We need a support between the trainer's chassis and the plate that carries the forearm. Datum: the middle of its foot, on top of the chassis, x along the forearm.

The forearm plate lies 35 mm above the chassis. Both are 3 mm steel with the same pattern: clearance holes for M5 at x = ±14 on the centre line, and reamed holes for 4 mm dowels at (7, 7.5) and (-7, -7.5). The housing's lid has an opening round it of 41 x 36 mm, sealed by a gasket lower down. The forearm weighs 27 N and may bear as far as 113 mm behind the middle. The drive gives up to 7.5 N m about the swing axis, which stands 72.5 mm in front of the middle. The hand takes it on a grip 46 mm further on, so with the hand straight the forearm pushes the support sideways with 163 N, 83 mm above the chassis, and twists it about the vertical with 19.3 N m. The plate must sit true to the swing axis without adjusting. 600 a year, in daily contact with disinfectant.

What's wanted is two parallel faces 35 mm apart, and a 35 mm square tube laid on its side has them already. I saw it to 40 mm; its open ends let a screw's tip or a dowel be reached. It passes the lid's opening with 0.5 mm all round.

The wall is 4 mm. M5 threads cut straight into it get five turns, so no nuts are needed. The tilting load is 27 N about 93 mm behind the tube's rear edge, which pulls the front screw with some 74 N. The side push of 163 N, 83 mm up, rolls the tube on the edge of its flat, 11.5 mm from the screws, and adds some 590 N to each. An M5 in five turns of steel carries both with ease.

The dowels stand 20.5 mm apart. The twist of 19.3 N m puts 942 N on each; with its half of the side push the worse one takes about 1000 N, or 80 MPa of shear, which a plain steel dowel carries. Both walls are reamed in one pass, so plate and chassis line up by themselves. The steel is S235, powder coated, with the seats masked so that they stay flat. That leaves them bare, and disinfectant runs down to the foot, so both seats get a thin film of sealant before they are screwed down; without it they rust.

The part in CadQuery (millimetres):

```python
"""Post. Two dowels above and two below set the cradle on the swing axis and carry the drive's reaction."""

import cadquery as cq

PIN_PRESS = 0.02
POST_X, POST_L, POST_SIDE, POST_WALL, POST_CORNER, POST_SCREW_PITCH = -72.5, 40, 35, 4, 6, 28  # a length of square tube, lying along the forearm
POST_SCREWS = [(POST_X + s * POST_SCREW_PITCH / 2, 0) for s in (1, -1)]
POST_DOWELS = [(POST_X + s * 7, s * 7.5) for s in (1, -1)]
POST_DOWEL_D = 4

bore = (
    cq.Workplane("XY", origin=(0, 0, POST_WALL))
    .box(POST_L, POST_SIDE - 2 * POST_WALL, POST_SIDE - 2 * POST_WALL, centered=(True, True, False))
    .edges("|X")
    .fillet(POST_CORNER - POST_WALL)
)
post = (
    cq.Workplane("XY")
    .box(POST_L, POST_SIDE, POST_SIDE, centered=(True, True, False))
    .edges("|X")
    .fillet(POST_CORNER)
    .cut(bore)
)
for places, d in ((POST_SCREWS, 5), (POST_DOWELS, POST_DOWEL_D - PIN_PRESS)):
    holes = (
        cq.Workplane("XY")
        .pushPoints([(x - POST_X, y) for x, y in places])
        .circle(d / 2)
        .extrude(POST_SIDE)
    )
    post = post.cut(holes)

result = post
```
